60,000 a year, twelve to a motor: a piece that shuts a stator slot towards the rotor and keeps the slot's two coils apart, since they belong to different phases with up to 700 V between them.

Use the motor axis and the slot's radial centre line as datum. The neighbouring teeth point 15° to either side. Measured along each tooth's own axis, the lined underside of its tip lies 51.4 mm from the motor axis, the winding runs from 52.55 to 71.5 mm, and the slot's lined floor is at 71.6 mm. The lining on a tooth's flank is 7.4 mm from that tooth's axis. Between the coils a lane 3.4 mm wide is free along the centre line. The slot's mouth is 3.5 mm wide.

The iron is 140 mm long, and the coils stand up to 13.2 mm out at each end. The piece goes in endwise after winding, and is then baked in resin at 140 °C.

Two jobs in one slot give a T. The section never changes along the slot, so I have it drawn as a profile in PBT-GF30 and saw it to length. That suits 60,000 a year and needs no mould.

The head is 1 mm thick and 10.9 mm wide at its back. It is bent to a shallow V, because the two tooth tips it rests behind lean 15° each way. It cannot fall through the 3.5 mm mouth, and its back stays 0.15 mm clear of the winding.

The blade is also 1 mm thick and runs down the free lane to within 0.4 mm of the lined floor. With 1.2 mm free on each side it slides in past slightly bulging wires, and the resin fixes it.

I cut it 164 mm long. It then stands 12 mm out of the iron at each end and parts the phases along most of their end turns as well.

The part in FreeCAD (millimetres):

```python
"""Slot wedge."""

import math
import FreeCAD as App
import Part
from FreeCAD import Vector

STACK_L = 140
SLOTS = 12
TOOTH_W = 14
TOOTH_TIP = 51
TOOTH_ROOT = 72
SLOT_R = 1
LINER_T = 0.35
LINER_PLAY = 0.05
LINING = LINER_T + LINER_PLAY
WEDGE_T, WEDGE_OVER = 1, 12


def polar(r, angle):
    return r * math.cos(math.radians(angle)), r * math.sin(math.radians(angle))


def turned(point, angle):
    """A point (x, y) turned about the origin."""
    c, s = polar(1, angle)
    return point[0] * c - point[1] * s, point[0] * s + point[1] * c


def outline(z, *points):
    """A closed outline through points (x, y) at height z."""
    corners = [Vector(x, y, z) for x, y in points]
    return Part.Face(Part.makePolygon(corners + corners[:1]))


WEDGE_FACE = TOOTH_TIP + LINING


def wedge_section():
    """A T: its head lies on the liner's lips and shuts the slot, its blade parts the slot's two phases."""
    half, back, edge = 180 / SLOTS, WEDGE_FACE + WEDGE_T, -TOOTH_W / 2 - SLOT_R - 0.4
    c, s = polar(1, half)
    side = [turned((WEDGE_FACE, edge), half), turned((back, edge), half), ((back - s * WEDGE_T / 2) / c, WEDGE_T / 2), (TOOTH_ROOT / c - 0.8, WEDGE_T / 2)]
    return [(WEDGE_FACE / c, 0), *side, *[(x, -y) for x, y in side[::-1]]]


wedge = outline(-WEDGE_OVER, *wedge_section()).extrude(Vector(0, 0, STACK_L + 2 * WEDGE_OVER))

result = wedge
Part.show(result)
```
